The coater's door hangs on two links, and each link turns on one pin at the chamber and another at the door. All four pins are the same; we need 48 a year.

Each pin passes two lugs, 25 mm thick and 152 mm apart, reamed to 20 mm in line. Between them turns the link, on two bronze bushes of 20 mm bore. A thrust bearing at one end carries the door's weight, so the pin takes side load only. The middle of the bush beside that bearing is 20 mm from its lug.

The door weighs 180 kg, with its centre 568 mm from the chamber's pins, and the links are 722 mm apart. That gives 1.39 kN sideways at each. The door swings 110° by hand, in room air. Pins go in from above, may not work up or down, and must come out for service.

Side load bends the pin, so I check that first. With all 1.39 kN on the bush farther from its lug, 1,390 x 20/781 = 36 MPa, which is low for 304L.

The pin is 19.96 mm thick, 0.04 mm under the lugs' holes, so it slides in by hand yet holds the door without noticeable play. Stainless needs no coating, which would rub off in the bushes.

It has no head. A bought set collar on the upper lug carries it, so plain bright bar will do, and it can be ground over its whole length. The pin stands 22 mm above that lug for the 14 mm collar. A circlip under the lower lug keeps it from rising. The groove, 19 mm across and 1.3 mm wide, starts 0.15 mm below the lug, outside the bent length. With 16 mm below the lug, the pin is 240 mm long. Both ends have 1.5 mm chamfers; the lower guides it in.

The model, in OpenSCAD:

```openscad
// Hinge pin. It hangs by its collar; a circlip under the lower lug keeps it from rising.

$fn = 96;

RIB_T = 25;
HINGE_GAP = 152;
HINGE_PIN = 20;
PIN_PLAY = 0.04;
PIN_TOP = 22;
PIN_TAIL = 16;
PIN_LEAD = 1.5;
CIRCLIP_GROOVE = [19, 1.3];  // DIN 471

groove = CIRCLIP_GROOVE[0];
wide = CIRCLIP_GROOVE[1];
grip = HINGE_GAP + 2 * RIB_T;

// A round rod from z0 to z1, chamfered at both ends.
module rod(d, z0, z1, lead) {
    turned([
        [0, z0], [d - 2 * lead, z0], [d, z0 + lead],
        [d, z1 - lead], [d - 2 * lead, z1], [0, z1]
    ]);
}

// Revolves a profile of [diameter, z] about z.
module turned(profile) {
    rotate_extrude()
        polygon([for (p = profile) [p[0] / 2, p[1]]]);
}

module ring_groove(root, z0, z1) {
    turned([[root, z0], [root + 10, z0], [root + 10, z1], [root, z1]]);
}

difference() {
    rod(HINGE_PIN - PIN_PLAY, -grip - PIN_TAIL, PIN_TOP, PIN_LEAD);
    ring_groove(groove, -grip - 0.15 - wide, -grip - 0.15);
}
```
